The fixed half of a drone's right ankle joint, at the end of the upper limb. x runs from the joint's axis away from the hip, and z outward from the drone's middle.

1. Two 4 mm square rods come from the hip at z 63, 2.7 mm either side of the limb's line, and end at x -17. They must slide 0.8 mm to tighten the belt, then be fixed.
2. A 3 x 9 x 2.5 mm bearing carries the joint's pin at z 46.9 to 49.4.
3. The moving hub has a 15.4 mm drum up to z 66.5. Beyond it a belt runs at z 66.9 to 72.9, its back at 7.5 mm radius, with teeth 0.7 mm high; a 17 mm flange closes its pulley at z 73.3 to 74.1. The belt must not jump at 170 N.
4. An outer cheek is screwed on at z 74.4, 12 mm to front and back of the axis.
5. A spring's 1.6 mm leg arrives at about z 62, 9.8 mm to the back.
6. Stops: straight, through a rubber block 6 mm long, 15 mm to the back (80 N, 180 N in a knock); and folded 145 degrees, against the lower limb's side, 3.8 mm off its line.
7. Two a year.

Everything here hangs on one piece, so that bearing, rods and stops keep their places. Sintered PA12 allows the enclosed shape without a tool.

An inner cheek of 3.3 mm holds the bearing, which stands 0.5 mm proud so that the hub touches only its ring. A wall rises from the cheek to the rods' socket. The socket has 0.4 mm of play, and a 1.5 mm hole over each rod lets epoxy in once the belt is taut.

A middle plate, open toward the foot so the hub can enter, carries two 5.6 mm bosses for the outer cheek. Each has a guard 0.25 mm from the belt's back. That is less than a tooth's height, so the belt can't jump.

A buttress with a face 7 mm wide backs the rubber block, and a block on the cheek meets the folded limb. The spring's leg lies in a slot. To save mass, the cheek round its bearing and the wall behind the spring are hollowed to 1.1 mm.

CAD program (CadQuery, mm):

```python
"""Right ankle fork."""

import math
import cadquery as cq

SIDES = (-1, 1)
PRESS = 0.03  # a reamed bore in nylon is so much under the pin or bearing that is pressed into it
TAPPING_PILOT = 1.7
SLIDE_PLAY = 0.4  # of a rod in a printed socket, which epoxy fills: to let it slide
HOLLOW_WALL = 1.1  # round the hollows that lighten a sintered piece
LEAD_IN = 0.3
STOP_PLAY = 0.08  # a sintered stop stands so far back, as powder bakes on to it
TUBE = 6
CLAMP_WALL = 1.8
CLAMP_HALF = TUBE / 2 + CLAMP_WALL
SPOKE = 3
PIVOT_BEARING = (3, 9, 2.5)  # MR93
PLATE_TOP = {"hip": 28.4, "ankle": 30.3}
PLATE_T = 2.6
SEAT_WALL = 1.6
GEARBOX_PITCH = 31.4
HIP_Z = CLAMP_HALF
ANKLE_DRIVE_Z = HIP_Z + GEARBOX_PITCH
PULLEY_Z = ANKLE_DRIVE_Z + PLATE_TOP["ankle"]
WHEEL_Z = (74.4, 77.7)
LIMB, MAX_FOLD = 120, 145
ROD = 4
SOCKET_WALL = 1.6
ROD_Y, ROD_Z, ROD_X = 2.7, 63, (20, 103)
LOWER_ROD_Z = 53
FORK_Z = (45.6, 48.9)
HUB_Z = (49.4, 52)
HUB_HALF = 3.8
HUB_STOP = 3
BUFFER_X = (-3, HUB_STOP)
BUFFER_T = 5
STOP_Y = (11.3, 18.3)
TIE_R, TIE_D, TIE_DEPTH = 12, 5.6, 7.5
TAKE_UP, WICK_D = 0.8, 1.5  # the rods slide in fork and cheek; with the limb laid flat and the belt pulled taut, epoxy is run in through a hole over each
PIVOT_CAP, FORK_EYE = 0.2, 5.2  # a cap stands so far off each pivot bearing; its hole
BELT_PITCH = 2.5
PULLEY_TEETH = 18
BELT_BACK = 0.34
PULLEY_R = PULLEY_TEETH * BELT_PITCH / (2 * math.pi)
PULLEY_W = 6.8
PULLEY_TOP = PULLEY_Z + PULLEY_W
GUARD_R = PULLEY_R + BELT_BACK + 0.25  # guards stand nearer to the belt's back than a tooth is high, so that it can't jump
ANKLE_SPRING = dict(wire=1.6, radius=9.8, pitch=1.7, turns=5, leg=18, hub_leg=13)
ANKLE_SPRING_Z = 53.2


def about(middle, size):
    return middle - size / 2, middle + size / 2


def block(x, y, z):
    """A box between two limits on each axis."""
    return cq.Workplane("XY").box(x[1] - x[0], y[1] - y[0], z[1] - z[0], centered=False).translate((x[0], y[0], z[0]))


def level(z):
    """The horizontal workplane at a height."""
    return cq.Workplane("XY", origin=(0, 0, z))


def rod_sockets(floor, mouth, z, play):
    """The sockets of the two square rods that lie along x, with a lead-in."""
    size = ROD + play
    rim = size + 2 * LEAD_IN
    centres = [(-ROD_Y, 0), (ROD_Y, 0)]
    plane = cq.Workplane("YZ", origin=(mouth, 0, z))
    sockets = plane.pushPoints(centres).rect(size, size).extrude(floor - mouth)
    for y, _ in centres:
        sockets = sockets.union(cq.Workplane("YZ", origin=(mouth, y, z)).rect(rim, rim).extrude(LEAD_IN, taper=45))
    return sockets


SOCKET_HALF = ROD_Y + ROD / 2 + SOCKET_WALL


def pivot_seat(z, depth, eye):
    """The seat of a pivot bearing, open upward at z."""
    seat = PIVOT_BEARING[1]
    bore, cap, mouth = (seat - PRESS) / 2, (seat - 0.8) / 2, seat / 2 + LEAD_IN
    return (
        cq.Workplane("XZ")
        .polyline([
            (0, z - 6), (eye / 2, z - 6),
            (eye / 2, z - depth - PIVOT_CAP), (cap, z - depth - PIVOT_CAP),
            (cap, z - depth), (bore, z - depth),
            (bore, z - (mouth - bore)), (mouth, z), (0, z),
        ])
        .close()
        .revolve(360, (0, 0, 0), (0, 1, 0))
    )


FORK_R = 11
ARBOR_D = 15.4
TIES = [(0, way * TIE_R) for way in SIDES]
FORK_SEAT = PIVOT_BEARING[2] - (HUB_Z[0] - FORK_Z[1])  # the bearing stands proud of it, up to the hub


def make_left_ankle_fork():
    """The inner cheek with both stops, a wall up to the socket of the two rods, a slot for the spring's leg, and a middle plate with two bosses for the outer cheek."""
    mouth, near, far, web = -28, -15, -20, 4
    spring_r, wire, pitch, turns = (ANKLE_SPRING[size] for size in ("radius", "wire", "pitch", "turns"))
    back, under = spring_r + 3, 2 * ROD_Z - PULLEY_Z
    buttress = [(BUFFER_X[0], STOP_Y[0]), (BUFFER_X[0], STOP_Y[1]), (BUFFER_X[0] - 3, STOP_Y[1]), (near, back), (near, STOP_Y[0])]

    fork = level(FORK_Z[0]).circle(FORK_R).extrude(FORK_Z[1] - FORK_Z[0])
    fork = fork.union(
        level(FORK_Z[0])
        .polyline([(far, -SOCKET_HALF), (0, -FORK_R), (BUFFER_X[0] + 1, 0), (BUFFER_X[0] + 1, STOP_Y[1]), *buttress[2:4], (far, back)])
        .close()
        .extrude(FORK_Z[1] - FORK_Z[0])
    )
    # backs the buffer of the straight leg
    fork = fork.union(level(FORK_Z[1]).polyline(buttress).close().extrude(BUFFER_T))
    fork = fork.union(block((far, near), (web, back), (FORK_Z[1], under)))
    fork = fork.union(
        cq.Workplane("XZ")
        .polyline([(near, FORK_Z[0]), (near, under), (far - 4, under), (far, FORK_Z[1]), (far, FORK_Z[0])])
        .close()
        .extrude(web, both=True)
    )
    fork = fork.union(block((mouth, near), about(0, 2 * SOCKET_HALF), (under, PULLEY_Z)))
    fork = fork.union(block((far, near + 1), (web, back), (under - 2, PULLEY_Z)))
    fork = fork.cut(block((far, near + 1), about(spring_r, wire + 0.04), about(ANKLE_SPRING_Z + pitch * turns, 2 * pitch)))

    # stop of the folded leg
    stop = block((15.5, 20), (-HUB_HALF - 4, -HUB_HALF - STOP_PLAY), (FORK_Z[0], LOWER_ROD_Z + 2))
    fork = fork.union(stop.rotate((0, 0, 0), (0, 0, 1), -MAX_FOLD))

    # middle plate, open toward the foot for the hub
    plate = (
        level(PULLEY_Z)
        .polyline([(far, -SOCKET_HALF), (-1.2, -TIE_R - 2.5), (0, -TIE_R), (0, TIE_R), (-0.3, TIE_R + 2.7), (far, back)])
        .close()
        .extrude(-PLATE_T)
        .union(level(PULLEY_Z).pushPoints(TIES).circle(TIE_D / 2).extrude(-PLATE_T))
        .cut(level(PULLEY_Z).circle(ARBOR_D / 2 + 0.4).extrude(-PLATE_T))
    )
    fork = fork.union(plate)
    fork = fork.union(level(PULLEY_Z).pushPoints(TIES).circle(TIE_D / 2).extrude(WHEEL_Z[0] - PULLEY_Z))
    fork = fork.cut(level(WHEEL_Z[0]).pushPoints(TIES).circle(TAPPING_PILOT / 2).extrude(-TIE_DEPTH))

    # a belt guard on each boss
    guard = (
        cq.Workplane("YZ")
        .polyline([
            (GUARD_R, PULLEY_Z + 1), (GUARD_R + 1, PULLEY_Z), (TIE_R - 2, PULLEY_Z), (TIE_R - 2, PULLEY_TOP - 0.4),
            (GUARD_R + 0.5, PULLEY_TOP - 0.4), (GUARD_R, PULLEY_TOP - 0.9),
        ])
        .close()
        .extrude(SPOKE / 2, both=True)
    )
    fork = fork.union(guard).union(guard.rotate((0, 0, 0), (0, 0, 1), 180))
    fork = fork.cut(block((-TIE_D / 2, 0), (GUARD_R - 1, TIE_R - 2), (PULLEY_Z, PULLEY_TOP - 0.4)))

    fork = fork.cut(rod_sockets(ROD_X[1] - LIMB + TAKE_UP, mouth, ROD_Z, SLIDE_PLAY))
    wicks = [((mouth + near) / 2, y) for y in (-ROD_Y, ROD_Y)]
    fork = fork.cut(level(ROD_Z).pushPoints(wicks).circle(WICK_D / 2).extrude(PULLEY_Z - ROD_Z))

    # the cheek is hollow under the hub, and the wall behind the spring
    fork = fork.cut(
        level(FORK_Z[0] + HOLLOW_WALL)
        .circle(FORK_R - HOLLOW_WALL)
        .circle(PIVOT_BEARING[1] / 2 + SEAT_WALL)
        .extrude(FORK_Z[1] - FORK_Z[0] - HOLLOW_WALL)
    )
    fork = fork.cut(
        cq.Workplane("XZ")
        .polyline([(near, FORK_Z[1]), (near, under), (far - 4 + HOLLOW_WALL, under), (far + HOLLOW_WALL, FORK_Z[1])])
        .close()
        .extrude(web - HOLLOW_WALL, both=True)
    )
    return fork.cut(pivot_seat(FORK_Z[1], FORK_SEAT, FORK_EYE))


part = make_left_ankle_fork()

result = part.mirror("XZ")
```
